One long rail carries the near ends of all 44 rollers of a sheet loader's table. Measured from its middle, it rests on three legs at 0 and ±1,850 mm, each 100 mm long and 50 mm wide on top, with two M8 threads 60 mm apart. The rollers' fixed axles end against its inner face, 55 mm above the legs, at 138.1 mm pitch, and are held by M8 screws from outside. Each roller puts 50 N on the rail, and a sheet adds 116 N a metre. Three cables and an air hose cross it at 1,417.5 to 1,552.5 mm, 45 mm apart, 21 mm above the legs. At the same height and on the same side of the middle, it takes an M5 earth screw at 1,605 mm and the M5 stud of a door bumper at 2,122.3 mm. A side stop is held by an M5 screw through the rail, 2,592 mm to the other side of the middle and 41 mm above the legs. Screws must be reachable with the table in place. One is needed per machine, 30 a year.

An open section lets every screw be reached, so I use S235 channel, 80 × 40 × 5 mm, with its back to the rollers and its open side outward. A closed tube would hide the axle screws. The rail is one 6,000 mm stock length, which holds the whole row of rollers, 5,939 mm between the outer axles, without a joint.

The worst bending is over an end leg, where 1,150 mm overhangs: with the rail's own weight, 0.536 N/mm × 1,150² / 2 = 354 N m. The section there is weakened by the leg's screw holes and still sees only about 28 N/mm².

The lower flange has 9 mm holes for the leg screws, and the upper one has 15 mm holes above them for screw and driver. The axle holes are 9 mm. Cables and hose pass through four 20 mm holes in the web, low enough to miss the axles' row. The web also has two M5 threads, drawn as 5 mm holes, for the earth screw and the door bumper, and a 5.5 mm hole for the side stop's screw. All are drilled in a jig, so the rollers lie parallel.

CAD program (CadQuery, mm):

```python
"""Near side rail."""

import cadquery as cq

CLEAR = {3: 3.4, 4: 4.5, 5: 5.5, 6: 6.6, 8: 9, 10: 11, 12: 13.5, 20: 22}


def row(count, pitch, middle=0):
    return [middle + (k - (count - 1) / 2) * pitch for k in range(count)]


TABLE_X = 945
TABLE_H = 900
TABLE_L = 6000
CHANNEL_H, CHANNEL_W, CHANNEL_T = 80, 40, 5  # the side rails open outward
LEG_D = 50
LEG_X = row(3, 1850, TABLE_X)
LEG_TOP = TABLE_H - CHANNEL_H
LEG_HOLES = row(2, 60)
CHAIN_PITCH = 9.525
LOOP_SPAN = 14.5
ROLLERS = 44
ROLLER_D = 50
ROLLER_PITCH = LOOP_SPAN * CHAIN_PITCH
ROLLER_X, ROLLER_Z = row(ROLLERS, ROLLER_PITCH, TABLE_X), TABLE_H - ROLLER_D / 2
SIDE_STOP_X = 3537
STOP_PLATE_Z = 861
TABLE_DUCT_Z = 841
TABLE_DUCT_D = 20
BUMPER_X = -1177.3
SIDE_GLANDS = [(x, 880) for x in row(4, 45, -540)]
TABLE_EARTH_X = -660


def side_rail():
    """A channel along x, its back on y = 0 and its underside on z = 0."""
    legs = [(x + u - TABLE_X, CHANNEL_W - LEG_D / 2) for x in LEG_X for u in LEG_HOLES]
    return (
        cq.Workplane("XY")
        .box(TABLE_L, CHANNEL_W, CHANNEL_H, centered=(True, False, False))
        .cut(
            cq.Workplane("XY", origin=(0, CHANNEL_T, CHANNEL_T))
            .box(TABLE_L, CHANNEL_W - CHANNEL_T, CHANNEL_H - 2 * CHANNEL_T, centered=(True, False, False))
        )
        .copyWorkplane(cq.Workplane("XZ"))
        .pushPoints([(x - TABLE_X, ROLLER_Z - LEG_TOP) for x in ROLLER_X])
        .circle(CLEAR[8] / 2)
        .cutBlind(-CHANNEL_T)
        .copyWorkplane(cq.Workplane("XY"))
        .pushPoints(legs)
        .circle(CLEAR[8] / 2)
        .cutBlind(CHANNEL_T)
        .copyWorkplane(cq.Workplane("XY", origin=(0, 0, CHANNEL_H)))
        .pushPoints(legs)
        .circle(15 / 2)
        .cutBlind(-CHANNEL_T)  # let screw and driver in
    )


result = (
    side_rail()
    .copyWorkplane(cq.Workplane("XZ"))
    .pushPoints([(TABLE_X - x, TABLE_DUCT_Z - LEG_TOP) for x, _ in SIDE_GLANDS])
    .circle(TABLE_DUCT_D / 2)
    .cutBlind(-CHANNEL_T)  # cable ways
    .copyWorkplane(cq.Workplane("XZ"))
    .pushPoints([(TABLE_X - x, TABLE_DUCT_Z - LEG_TOP) for x in (BUMPER_X, TABLE_EARTH_X)])
    .circle(5 / 2)
    .cutBlind(-CHANNEL_T)  # door bumper and earth point
    .copyWorkplane(cq.Workplane("XZ"))
    .pushPoints([(TABLE_X - SIDE_STOP_X, STOP_PLATE_Z - LEG_TOP)])
    .circle(CLEAR[5] / 2)
    .cutBlind(-CHANNEL_T)
)
```
